At the outer end of a robot's drive shaft, a keyed chain sprocket has to be held against a shoulder. This part passes the pull of the end nut to the sprocket.

- The sprocket has a 25 mm bore with an 8 mm keyway, which reaches 15.8 mm from the axis.
- Its flat end face is clear out to a diameter of 50 mm.
- The shaft's 25 mm part ends 1 mm inside that face; an M12 stud carries on outward.
- The nut is an M12 lock nut, 18 mm across flats.
- The key takes the torque; the nut only has to hold the sprocket in place, with a clamp of about 3 kN.
- It sits inside a chain case with grease and some damp.
- 400 are needed a year.

A plain M12 washer is 24 mm across and would drop into the 25 mm bore. A large one, 37 mm across, is only 3 mm thick and would bend more, so this is a ring of its own.

It is turned from free-cutting bar, bored 12.5 mm and parted off, then zinc-plated. At 34 mm outside it covers the keyway, whose corners lie on a 32.6 mm circle, and bears on the sprocket's face around the bore.

The thickness follows from bending, because the nut presses near the bore and the sprocket supports the rim, about 7 mm further out. Cut across a diameter, 3,000 N x 7 mm / π = 6,700 N mm acts on a section 21.5 mm wide and 4 mm thick: about 120 MPa. It would dish under an M12 nut's full torque, so the nut is set lightly and relies on its locking insert.

CAD program (build123d, mm):

```python
"""End washer."""

from build123d import *

LEAD_IN = 0.5
END_WASHER_D = 34
END_WASHER_T = 4


def stepped(*steps):
    """The half section of a round piece from (diameter, z from, z to) steps, with a lead-in on each outside corner."""
    line = [(0, steps[0][1])]
    for k, (d, a, b) in enumerate(steps):
        line += [(d / 2 - LEAD_IN, a), (d / 2, a + LEAD_IN)] if k == 0 or steps[k - 1][0] < d - 2 * LEAD_IN else [(d / 2, a)]
        line += [(d / 2, b - LEAD_IN), (d / 2 - LEAD_IN, b)] if k == len(steps) - 1 or steps[k + 1][0] < d - 2 * LEAD_IN else [(d / 2, b)]
    return outline(line + [(0, steps[-1][2])], plane=Plane.XZ)


def outline(points, radius=0, plane=Plane.XY):
    """A closed outline with rounded corners."""
    area = sum(a[0] * b[1] - a[1] * b[0] for a, b in zip(points, points[1:] + points[:1]))
    with BuildSketch(plane) as sketch:
        Polygon(*(points if area > 0 else points[::-1]), align=None)
        if radius:
            fillet(sketch.vertices(), radius)
    return sketch.sketch


d = END_WASHER_D
bore = 12.5
length = END_WASHER_T

with BuildPart() as part:
    revolve(stepped((d, 0, length)), Axis.Z)
    Hole(bore / 2)

result = part.part
```
